- Job: carries two driven wheels on a robot's long side, moves them 30 up and down, and guides a rising tote.
- Datum: x from the middle, y outward from the cavity wall (z = 253 to 457), z from the track, with the carrier down.
- Axles: spigot 20, flange at y = 3, x = ±205, z = 80; four M5 on a 42 circle.
- Guide blocks: faces at y = 13, x = ±262, z = 293 and 398; M3, 20 by 20.
- Lift bracket: face at y = 13, M5 at x = ±15, z = 473.5 and 488.5; it pulls at y = −20.
- Tote: passes at y = −10, arrives up to 11 aside.
- Fixed bars: y = 20, z = 258 to 278.
- Fixed rails, under the blocks: y = 0 to 8, z = 270 to 455; M3 screws at z = 285, 335, 385 and 435.
- Fixed posts: their tote guides begin at x = ±300.5, up to z = 248; their fins at x = ±282, y = 19 to 25, from z = 258 up.
- Outside threads: fairing M4 (0, 44), (92, 44), (±265, 188); sensors M3 (−76, 34), (−76, 58), (66, 65), (90, 65).
- Wheel leads leave the axles 30° up toward the middle, midway between two M5, and cross to the wall.
- Load: 380 N a wheel at y = 29.
- 800 a year; dusty.

The axles' seats must lie under the wall and the guides outside it, so one 10 mm plate of 5052-H32 is cranked by 16 mm at 20°. This alloy bends well at the 15 mm radius. The upper part's outer face ends at y = 19, 1 mm behind the fixed bars.

Bending leaves small errors, so the seats for the four blocks and the bracket are milled afterwards, in one plane. They leave 6 mm of metal. At the bracket, 760 N acts 36 mm from the seat's middle: 27 N m on 78 by 6 mm, less two countersinks of 11.2 mm, is 82 MPa.

The inner face guides the tote with 3 mm of play. The axle screws are therefore countersunk, and cable ties lie in grooves. The lower edge is bevelled at 25°, which widens the catch to 11 mm.

Two windows give the leads room to bow over the stroke. Small holes let a key reach the rail screws behind.

If all block seats were equally long, the lower two would end at z = 264. At the top of the stroke the crank's slope would then pass the rails' lower ends by only 0.3 mm, which errors of bending and plate thickness can use up. The two lower seats therefore reach down to z = 236, 4 mm below the rails' ends at the top of the stroke, and their floor clears the rails by 5 mm. At their foot, in the slope, they leave 4.3 mm of metal instead of 6.

CAD program (FreeCAD, mm):

```python
"""Side carrier."""

import math

import FreeCAD as App
import Part
from FreeCAD import Vector

X = Vector(1, 0, 0)
Y = Vector(0, 1, 0)
NY = Vector(0, -1, 0)
BOTH = (1, -1)
CLEAR = {3: 3.4, 4: 4.5, 5: 5.5, 6: 6.6, 8: 9.0, 16: 16.5}
SINK = {3: 6.8, 4: 9.0, 5: 11.2}  # ISO 10642 heads


def quad(x, y):
    return [(x, y), (-x, y), (-x, -y), (x, -y)]


def polar(radius, angle, centre=(0, 0)):
    return (centre[0] + radius * math.cos(math.radians(angle)), centre[1] + radius * math.sin(math.radians(angle)))


def ring_of(count, circle, first=0, centre=(0, 0)):
    return [polar(circle / 2, first + k * 360 / count, centre) for k in range(count)]


def mirrored(half):
    """A symmetric outline from the corners of its +x half."""
    return [*half, *((-c[0], *c[1:]) for c in reversed(half))]


STROKE = 30  # wheel lift
WHEEL_U, WHEEL_Z = 205, 80  # with the carrier down
DECK_Z = 466
TIE_SLOT, TIE_SLOT_GAP = (12, 6), 12  # only the width is used here, for round holes: two leave a bridge for a cable tie
FAIRING_SCREWS = [(0, 44), (265, 188), (-265, 188)]
CORNER_SCREW = (92, 44)  # used only on a carrier without the odometer, whose case covers it
TYRE_D = 160
AXLE_D = 20
AXLE_CIRCLE = 42
CHANNEL_RISE = 30
CARRIER_T, CARRIER_V, CRANK_Z, CRANK_ANGLE, CRANK_R = 10, 3, 196, 20, 15
TIE_GROOVE_W, TIE_GROOVE = 8, 2.5  # the ties' straps, 1.2 thick, lie sunk in the face that guides the tote
MOUTH_LAND, MOUTH_ANGLE = 1.5, 25  # the bevelled lower edges catch a tote that comes up 11 aside
BEAM_HALF, BEAM_DROP, BEAM_TOP, LEG_U = 298, 60, 186, 280
CARRIER_WINDOW = [(22, 222), (110, 222), (110, 290, 30), (150, 335, 20), (150, 380, 20), (22, 408, 20)]  # the leads bow in it
SILL, SILL_H = 14, 28  # its foot, measured up the crank's slope
RAIL_U = 262  # near the posts, where the steel walls are stiff
RAIL_Z = 270
RAIL_HOLES = range(15, 166, 25)
BLOCK_H = 13
BLOCK_Z = (293, 398)
BLOCK_HOLES = quad(10, 10)
BLOCK_SEAT, NECK_SEAT, SEAT_FLOOR, SEAT_CORNER = (28, 58), (78, 60), 6, 6.5  # milled in one plane after bending
SEAT_DROPS = (28, 0)  # the lower block seats reach further down, and so clear the rails' ends with the carrier up
SLIDE_V = BLOCK_H + SEAT_FLOOR
EYE_U, EYE_DROP, EYE_HOLES = -82, 50, (4, 28)  # rail sensor
ODOMETER_SCREWS = [(66, 65), (90, 65)]
BRACKET_H = 30
NECK_SCREWS = [(u, BRACKET_H / 2 + z) for u, z in quad(15, 7.5)]
LOOP_START = (92, 166, 115)
WALL_TIE = (110, 436, 90)
WHEEL_TIE = (*polar(96, 180 - CHANNEL_RISE, (WHEEL_U, WHEEL_Z)), 180 - CHANNEL_RISE)


def beside(place):
    """The next tie toward the middle of a face: the two share a hole."""
    return (*polar(TIE_SLOT_GAP, place[2] + 90, place), place[2])


def channel_angle(side):
    """Where the leads leave the wheel on that side of a face: toward the middle, and rising."""
    return 180 - CHANNEL_RISE if side > 0 else CHANNEL_RISE


def shifted(points, by):
    return [(x + by[0], y + by[1]) for x, y in points]


def upright(points, v):
    return [Vector(u, v, z) for u, z in points]


def outline(corners):
    """A face through corners (x, y), or (x, y, radius) where they are rounded."""
    ends = []
    for before, here, after in zip([corners[-1], *corners], corners, [*corners[1:], corners[0]]):
        p = Vector(here[0], here[1], 0)
        if len(here) < 3:
            ends.append((p, None, p))
            continue
        a = (Vector(before[0], before[1], 0) - p).normalize()
        b = (Vector(after[0], after[1], 0) - p).normalize()
        half = math.acos(a.dot(b)) / 2
        reach = here[2] / math.tan(half)
        middle = p + (a + b).normalize() * (here[2] / math.sin(half) - here[2])
        ends.append((p + a * reach, middle, p + b * reach))
    edges = []
    for (start, middle, end), following in zip(ends, [*ends[1:], ends[0]]):
        if middle is not None:
            edges.append(Part.Arc(start, middle, end).toShape())
        if (following[0] - end).Length > 1e-6:
            edges.append(Part.LineSegment(end, following[0]).toShape())
    return Part.Face(Part.Wire(edges))


def rounded(centre, width, height, radius):
    return outline([(x, y, radius) for x, y in shifted(quad(width / 2, height / 2), centre)])


def slot(start, end, width):
    """A round-ended slot between the centres of its ends."""
    a, b = Vector(start[0], start[1], 0), Vector(end[0], end[1], 0)
    tip = (b - a).normalize() * (width / 2)
    side = Vector(-tip.y, tip.x, 0)
    return Part.Face(Part.Wire([
        Part.LineSegment(a - side, b - side).toShape(),
        Part.Arc(b - side, b + tip, b + side).toShape(),
        Part.LineSegment(b + side, a + side).toShape(),
        Part.Arc(a + side, a - tip, a - side).toShape(),
    ]))


def strip(line, thickness, radius):
    """The section of a bent sheet: the line is one of its faces, and the metal lies to its left."""
    points = [Vector(x, y, 0) for x, y in line]
    ways = [(b - a).normalize() for a, b in zip(points, points[1:])]
    near, far = [], []
    for p, a, b in zip(points, [ways[0], *ways], [*ways, ways[-1]]):
        q = p + Vector(-a.y - b.y, a.x + b.x, 0) * (thickness / (1 + a.dot(b)))
        turn = a.cross(b).z
        radii = () if abs(turn) < 1e-6 else (radius + thickness, radius) if turn > 0 else (radius, radius + thickness)
        near.append((p.x, p.y, *radii[:1]))
        far.append((q.x, q.y, *radii[1:]))
    return outline(near + far[::-1])


SECTION = App.Placement(Vector(0, 0, 0), App.Rotation(Vector(1, 1, 1), 120))  # the plane (v, z)


def wall_plane(v=0):
    """The sketch plane (u, z) at v; an extrusion from it runs inward."""
    return App.Placement(Vector(0, v, 0), App.Rotation(X, 90))


def extruded(profile, plane, amount, both=False):
    """Extrudes a profile drawn in XY, and places it on the plane."""
    if both:
        solid = profile.translated(Vector(0, 0, -amount)).extrude(Vector(0, 0, 2 * amount))
    else:
        solid = profile.extrude(Vector(0, 0, amount))
    return solid.transformed(plane.toMatrix())


def tie_spots(ties):
    return sorted({(*(round(c, 2) for c in polar(s * TIE_SLOT_GAP / 2, place[2] + 90, place)), place[2]) for place in ties for s in BOTH})


def both_hands(ties, doubled):
    return [hand for u, z, heading in (*ties, *map(beside, doubled)) for hand in ((u, z, heading), (-u, z, 180 - heading))]


def drilled(points, way, d, depth, sink=0):
    tools = []
    for at in points:
        if sink:
            head = (sink - d) / 2
            cone = Part.makeCone(sink / 2, d / 2, head, at, way)
            tools.append(cone.fuse(Part.makeCylinder(d / 2, depth - head, at + way * head, way)))
        else:
            tools.append(Part.makeCylinder(d / 2, depth, at, way))
    return tools


def sunk(points, way, size, depth):
    return drilled(points, way, CLEAR[size], depth, SINK[size])


def tapped(points, way, size, depth):
    return drilled(points, way, size, depth)


RAIL_SCREWS = [(s * RAIL_U, RAIL_Z + z) for s in BOTH for z in RAIL_HOLES[::2]]
BLOCK_SCREWS = [p for s in BOTH for z in BLOCK_Z for p in shifted(BLOCK_HOLES, (s * RAIL_U, z))]


def axle_screws(side):
    return ring_of(4, AXLE_CIRCLE, channel_angle(side) + 45, (side * WHEEL_U, WHEEL_Z))


def eye_screws():
    return [(EYE_U + 6, WHEEL_Z - EYE_DROP + z) for z in EYE_HOLES]


def odometer_screws():
    return shifted(ODOMETER_SCREWS, (0, WHEEL_Z - TYRE_D / 2))


def rail_key_holes():
    """Each rail screw lies free of the blocks at one end of the stroke."""
    return [(u, z - STROKE * any(abs(z - block_z) < BLOCK_SEAT[1] / 2 for block_z in BLOCK_Z)) for u, z in RAIL_SCREWS]


def tie_grooves():
    """The ends (u, z) of each groove: it joins the holes of one tie, or of two side by side."""
    ends = [(polar(-TIE_SLOT_GAP / 2, first[2] + 90, first), polar(TIE_SLOT_GAP / 2, last[2] + 90, last))
            for first, last in ((WHEEL_TIE, WHEEL_TIE), (LOOP_START, beside(LOOP_START)))]
    return [[(round(s * u, 2), round(z, 2)) for u, z in pair] for pair in ends for s in BOTH]


def carrier_holes():
    ties = [spot[:2] for spot in tie_spots(both_hands([WHEEL_TIE, LOOP_START], [LOOP_START]))]
    return [*drilled(upright([(s * WHEEL_U, WHEEL_Z) for s in BOTH], CARRIER_V), NY, AXLE_D, CARRIER_T),
            *tapped(upright([*eye_screws(), *odometer_screws()], CARRIER_V), NY, 3, CARRIER_T),
            *tapped(upright([*FAIRING_SCREWS, CORNER_SCREW], CARRIER_V), NY, 4, CARRIER_T),
            *drilled([*upright(ties, CARRIER_V), *upright(rail_key_holes(), SLIDE_V)], NY, TIE_SLOT[1], CARRIER_T),
            *drilled(upright(BLOCK_SCREWS, SLIDE_V), NY, CLEAR[3], CARRIER_T),
            *sunk(upright(shifted(NECK_SCREWS, (0, DECK_Z)), SLIDE_V), NY, 5, CARRIER_T),
            *sunk(upright([p for s in BOTH for p in axle_screws(s)], CARRIER_V - CARRIER_T), Y, 5, CARRIER_T)]


def carrier_seats():
    seats = [rounded(centre, BLOCK_SEAT[0], BLOCK_SEAT[1] + drop, SEAT_CORNER)
             for z, drop in zip(BLOCK_Z, SEAT_DROPS) for centre in mirrored([(RAIL_U, z - drop / 2)])]
    seats.append(rounded((0, DECK_Z - 0.5 + NECK_SEAT[1] / 2), *NECK_SEAT, SEAT_CORNER))
    return seats


def mouth_bevel():
    """The wedge (v, z) that is taken off the lower edge."""
    low, inner = WHEEL_Z - BEAM_DROP, CARRIER_V - CARRIER_T
    return [(CARRIER_V - MOUTH_LAND, low), (inner, low + (CARRIER_T - MOUTH_LAND) / math.tan(math.radians(MOUTH_ANGLE))), (inner, low)]


low, top = WHEEL_Z - BEAM_DROP, DECK_Z + BRACKET_H + 4
crank_top = CRANK_Z + (SLIDE_V - CARRIER_V) / math.tan(math.radians(CRANK_ANGLE))
beam = [(BEAM_HALF, low, 6), (BEAM_HALF, BEAM_TOP, 6), (LEG_U, BEAM_TOP, 5)]
(near, _), (far, _) = CARRIER_WINDOW[:2]

section = strip([(CARRIER_V, low), (CARRIER_V, CRANK_Z), (SLIDE_V, crank_top), (SLIDE_V, top)], CARRIER_T, CRANK_R)
plate = extruded(section, SECTION, BEAM_HALF, both=True)
front = outline(mirrored([*beam, (LEG_U, 444, 10), (42, top, 15)]))
plate = plate.common(extruded(front, wall_plane(), 2 * SLIDE_V, both=True))

windows = [outline([(s * u, *rest) for u, *rest in CARRIER_WINDOW]) for s in BOTH]
windows += [rounded(p, 48, 32, 15) for p in mirrored([(WALL_TIE[0] - TIE_SLOT_GAP / 2, WALL_TIE[1])])]  # a finger reaches the ties on the wall
plate = plate.cut([extruded(w, wall_plane(), 2 * SLIDE_V, both=True) for w in windows])

slope = App.Placement(Vector(0, CARRIER_V, CRANK_Z), App.Rotation(X, 90 - CRANK_ANGLE))  # the windows end in the slope
sills = [rounded(p, far - near, SILL_H, 8) for p in mirrored([((near + far) / 2, SILL + SILL_H / 2)])]
plate = plate.cut([extruded(s, slope, CARRIER_T) for s in sills])

plate = plate.cut([extruded(s, wall_plane(BLOCK_H), CARRIER_T) for s in carrier_seats()])
plate = plate.cut(extruded(outline(mouth_bevel()), SECTION, BEAM_HALF, both=True))

groove_plane = wall_plane(CARRIER_V - CARRIER_T + TIE_GROOVE)
plate = plate.cut([extruded(slot(a, b, TIE_GROOVE_W), groove_plane, TIE_GROOVE) for a, b in tie_grooves()])
plate = plate.removeSplitter()

result = plate.cut(carrier_holes())
Part.show(result)
```
